A round basket has its wall staves stapled to a stiff ring inside the rim. This part goes round the outside of the stave heads, stops them from springing outward, and is the red trim that the buyer sees.

Take the top of the rim as datum, and count angles from the right-hand pivot.
- The stave heads fill a circle of 148 mm diameter. The inner ring's outside diameter is 142.8 mm, and it reaches 14 mm down.
- Pivot rivets with 3 mm shanks pass through at 0° and 180°, 9.5 mm down.
- A handle leg 13 mm wide lies flat against this part at each pivot, 75 mm from the axis, and turns there.
- Nine staples, at 10° and every 40° after that, reach 9.4 mm in from under their crowns, and must hold in the ring.

We make 20,000 baskets a year, for use indoors.

One turn of 1 mm maple veneer fills the space between the stave heads and the handle legs. It is bent hot on a round form, and its red stain is sprayed on afterwards.

At 19 mm high it reaches 5 mm below the inner ring, and has the pivots at its mid-height. The 3.2 mm pivot holes are drilled once the rim is stapled, so that they line up with the wood behind.

The ends overlap by 28 mm. The lap stands 1.1 mm proud and would push a handle leg outward, so it lies between 17° and 38° to one side of the right pivot, where the curve has already fallen clear of the leg. The staple at 330° goes through it, about 10 mm from the outer end, and still enters the ring by 4.7 mm.

The veneer climbs onto its own start by a straight 11 mm ramp and a gentle 20 mm bend, so there is no sharp kink to crack.

The model, in OpenSCAD:

```openscad
// Band. One turn of veneer, a short ramp, and the lap over its own start.
//
// Z = 0 is the band's lower edge, and Z points up: the top of the rim is at Z = 19.

$fn = 360;

RIM_D = 150;
VENEER = 1;
BAND_H = 19;
BAND_R = (RIM_D - VENEER) / 2; // centre line
LAP_END = -38;
LAP_GAP = 0.1;
LAP = 21; // the band's start lies under the lap
LAP_R = BAND_R + VENEER + LAP_GAP;
RAMP_R = 20; // where the band climbs onto its own start
RAMP_L = sqrt(pow(LAP_R - RAMP_R, 2) - pow(BAND_R - RAMP_R, 2));
RAMP_TURN = atan(RAMP_L / (BAND_R - RAMP_R));
PIVOT_DROP = BAND_H / 2; // below the rim
PIVOT_HOLE = 3.2; // for a 3 mm split rivet; drilled through band, stave and hoop in one go, once the rim is stapled

// A point at a radius and angle.
function polar(radius, angle) = radius * [cos(angle), sin(angle)];

// Points along an arc; first = 1 leaves out the point it starts from.
function arc(radius, from, to, centre = [0, 0], first = 0) =
    let (steps = ceil($fn * abs(to - from) / 360))
    [for (i = [first:steps]) centre + polar(radius, from + (to - from) * i / steps)];

start = LAP_END + LAP;
turn_end = start + RAMP_TURN;
inner = BAND_R - VENEER / 2;
outer = BAND_R + VENEER / 2;
lap_inner = LAP_R - VENEER / 2;
lap_outer = LAP_R + VENEER / 2;
ramp_centre = polar(LAP_R - RAMP_R, start);

module band() {
    linear_extrude(BAND_H)
        polygon(concat(
            // inner side, from the start to the end of the lap
            arc(inner, start, turn_end - 360),
            arc(RAMP_R - VENEER / 2, turn_end, start, ramp_centre),
            arc(lap_inner, start, LAP_END, first = 1),
            // outer side, back to the start
            arc(lap_outer, LAP_END, start),
            arc(RAMP_R + VENEER / 2, start, turn_end, ramp_centre, first = 1),
            arc(outer, turn_end - 360, start)
        ));
}

module pivots() {
    translate([0, 0, BAND_H - PIVOT_DROP])
        rotate([0, 90, 0])
            cylinder(d = PIVOT_HOLE, h = 2 * RIM_D, center = true);
}

difference() {
    band();
    pivots();
}
```
